The first phalanx of a prosthetic finger is a bare aluminium tube with moving wires beside it. It needs a soft skin that grips objects and hides the works.

Datum: knuckle axis, x forward, z toward the back of the hand. The tube is 11.5 mm in diameter, centred at z = 8, and free from x = 10 to 47. Around its rear end stops the knuckle cap, whose front edge leans from x = 10.5 at z = 3.5 back to 9.4 at its top. On each side a 1.5 mm spring wire lies 6.55 mm from the mid-plane and moves between z = 3 and 8. Two ears on the tube reach 7.1 mm at x = 23 to 27, and rise to z = 8.6 at their ends and 10.2 at their roots. Two 0.5 mm leads run along one upper flank, 30° above the side, out to 6.3 mm from the tube's centre. They come out of the tube there at x = 39.2.

The fingertip folds in under the tube at full bend. Neighbouring fingers stand 19.8 mm apart. It must come off for repair and stand sweat and washing. 800 a year.

Silicone grips well, stands washing, and stretches enough to be pulled over the tube, so no fastener is needed. The shape is free and hollow, which calls for a mould.

The bore is 11.2 mm, so it sits on the tube with 2.7% of stretch. The wires must not rub, so a channel 15.3 mm wide runs through it from z = 3 to 9.2, and clears the ears too, but for their roots, which press up to 0.4 mm into the soft skin. A second channel, 2.2 mm wide and reaching 6.8 mm from the centre, leaves the leads loose. Outside it is 16.8 mm wide, which leaves at most 0.75 mm of skin beside the wires and 3 mm to the next finger.

The wires reach 7.3 mm from the mid-plane and the channel's walls stand at 7.65 mm, which leaves 0.35 mm beside each wire. A channel 14.7 mm wide would leave 0.05 mm. A silicone moulding doesn't hold that, so the wires would rub.

On the gripping side 2 to 3.5 mm of silicone lies under the tube as a pad, against 1.7 mm or less on the back. The front edge slopes from x = 46 at the back of the finger to 30.5 on the palm side, which makes room for the folding tip. At full bend the lower corners of the tip's two cheeks, 7.35 to 8.1 mm from the mid-plane, come to x = 40.3 at z = 7.6, where the edge stands at x = 39.5, and clear it by 0.6 mm. Past half bend the wires come down to z = 3 at x = 36. The channel's floor ends at x = 34.6, and they clear it by about 0.3 mm. With the edge 1.5 mm further forward, the cheeks would press 0.5 mm into the thin sides and the wires would touch the end of the floor.

The model, in build123d:

```python
"""Sleeve."""

import functools
import math
from bisect import bisect
from itertools import accumulate
from build123d import *

MODULE = 0.4
TEETH = 25
WORM_PITCH_D = 6
PITCH_R = MODULE * TEETH / 2
CENTRES = PITCH_R + WORM_PITCH_D / 2
TUBE_D = 11.5
LEAD_HOLE_X = 39.2
LEAD_HOLE_D = 2
LEAD_RISE = 30
FORK_W = 16.2
STRETCH = 0.3                    # the soft covers are moulded so much under what they grip
SLEEVE_ROWS = [(8, 8.3, -1.3, 15.3, 2.3, 2.8), (21, 8.4, -0.7, 15.2, 2.3, 3), (29, 8.4, 0.3, 15.1, 2.3, 3.4), (34, 8.4, 0, 14.9, 2.2, 3.6), (42, 8.2, 0.6, 14.5, 2.1, 3.6), (51, 7.2, 1, 14.3, 2, 3)]
SLEEVE_SIDE = [(12.5, -3), (10.2, 17), (45.1, 17), (46.2, 14), (32.9, 1.4), (27, -1.6)]      # the sloping front clears the folded tip's cheeks and the springs
SLEEVE_BROW_R, SLEEVE_LIP_R = 0.8, 6
CHANNEL_W, CHANNEL_Z, LEAD_CHANNEL = 15.3, (3, 9.2), (2.2, 6.8)      # for springs and ears, and for the leads: width, reach


def rect(x0, x1, y0, y1, r=0, mode=Mode.ADD):
    with Locations(((x0 + x1) / 2, (y0 + y1) / 2)):
        return RectangleRounded(x1 - x0, y1 - y0, r, mode=mode) if r else Rectangle(x1 - x0, y1 - y0, mode=mode)


def outline(points):
    with BuildSketch() as s:
        with BuildLine():
            Polyline(*points, close=True)
        make_face()
    return s.sketch


def near(vertices, *points):
    return [min(vertices, key=lambda v: math.dist((v.X, v.Y), p)) for p in points]


def across(sketch, half, mode=Mode.ADD):
    """Extrudes a side view (x, z) to both sides."""
    extrude(Plane.XZ * sketch, half, both=True, mode=mode)


def along(sketch, x0, x1, mode=Mode.ADD):
    """Extrudes an end view (y, z) from x0 to x1."""
    extrude(Plane.YZ.offset(x0) * sketch, x1 - x0, dir=(1, 0, 0), mode=mode)


def section(x, half, z0, z1, upper, lower):
    """A rounded outline across x; upper and lower: 2 an ellipse, 5 nearly square."""
    mid, edges = (z0 + z1) / 2, []
    for high, power in ((z1 - mid, upper), (z0 - mid, lower)):
        turns = [k * math.pi / 400 for k in range(401)]
        fine = [Vector(x, half * math.copysign(abs(math.cos(t)) ** (2 / power), math.cos(t)), mid + high * (math.sin(t) ** (2 / power) if 0 < k < 400 else 0)) for k, t in enumerate(turns)]
        run = [0, *accumulate((b - a).length for a, b in zip(fine, fine[1:]))]
        spots = [(bisect(run, s := run[-1] * k / 12) - 1, s) for k in range(1, 12)]
        points = [fine[0], *(fine[i] + (fine[i + 1] - fine[i]) * ((s - run[i]) / (run[i + 1] - run[i])) for i, s in spots), fine[-1]]
        ways = [Vector(0, 0, math.copysign(run[-1] / 12, way * high)) for way in (1, -1)]
        edges.append(Edge.make_spline(points, ways, parameters=list(range(13)), scale=False))
    return Wire(edges)


def body(rows, dome=0, count=16, blunt=2, lift=0):
    """A smooth solid along x through rows; dome rounds its far end over that length, as an ellipse if blunt is 2, to an apex lift above the middle."""
    if dome:
        x, half, z0, z1, *full = rows[-1]
        mid = (z0 + z1) / 2 + lift
        rows = [*rows[:-1], *((x - dome + dome * (1 - f ** blunt) ** (1 / blunt), half * f, mid + (z0 - mid) * f, mid + (z1 - mid) * f, *full)
                              for f in (1, 0.99, 0.96, 0.9, 0.8, 0.65, 0.5, 0.3, 0.12))]
    steps = [math.hypot(b[0] - a[0], max(abs(v - u) for u, v in zip(a[1:4], b[1:4]))) for a, b in zip(rows, rows[1:])]
    rates = [[(v - u) / h for u, v in zip(a, b)] for a, b, h in zip(rows, rows[1:], steps)]
    slopes = [rates[0], *([2 * p * q / (p + q) if p * q > 0 else 0 for p, q in zip(a, b)] for a, b in zip(rates, rates[1:])), rates[-1]]
    wires = []
    for i in range(count):
        s, k = i * sum(steps) / (count - 1), 0
        while k < len(steps) - 1 and s > steps[k]:
            s, k = s - steps[k], k + 1
        t, h = s / steps[k], steps[k]
        wires.append(section(*((1 + 2 * t) * (1 - t) ** 2 * a + t * (1 - t) ** 2 * h * p + t * t * (3 - 2 * t) * b + t * t * (t - 1) * h * q
                               for a, b, p, q in zip(rows[k], rows[k + 1], slopes[k], slopes[k + 1]))))
    return Solid.make_loft(wires)


@functools.cache
def sleeve_skin():
    with BuildSketch() as side:
        add(outline(SLEEVE_SIDE))
        fillet(near(side.vertices(), SLEEVE_SIDE[3]), SLEEVE_BROW_R)
        fillet(near(side.vertices(), SLEEVE_SIDE[4]), SLEEVE_LIP_R)
    with BuildPart() as p:
        add(body(SLEEVE_ROWS))
        across(side.sketch, FORK_W, Mode.INTERSECT)
    return p.part


def lead_channel():
    """End view of the leads' way under a cover, on the tube's upper flank, away from what is gripped."""
    width, reach = LEAD_CHANNEL
    with BuildSketch() as s, Locations(Location((0, CENTRES, 0), LEAD_RISE)):
        rect(0, reach, -width / 2, width / 2, 0.6)
    return s.sketch


def sleeve_room():
    with BuildSketch() as s:
        with Locations((0, CENTRES)):
            Circle((TUBE_D - STRETCH) / 2)
        rect(-CHANNEL_W / 2, CHANNEL_W / 2, *CHANNEL_Z, 0.8)
    with BuildPart() as p:
        along(s.sketch, SLEEVE_ROWS[0][0], SLEEVE_ROWS[-1][0])
        along(lead_channel(), SLEEVE_ROWS[0][0], LEAD_HOLE_X + LEAD_HOLE_D)
    return p.part


with BuildPart() as p:
    add(sleeve_skin())
    add(sleeve_room(), mode=Mode.SUBTRACT)

result = p.part
```
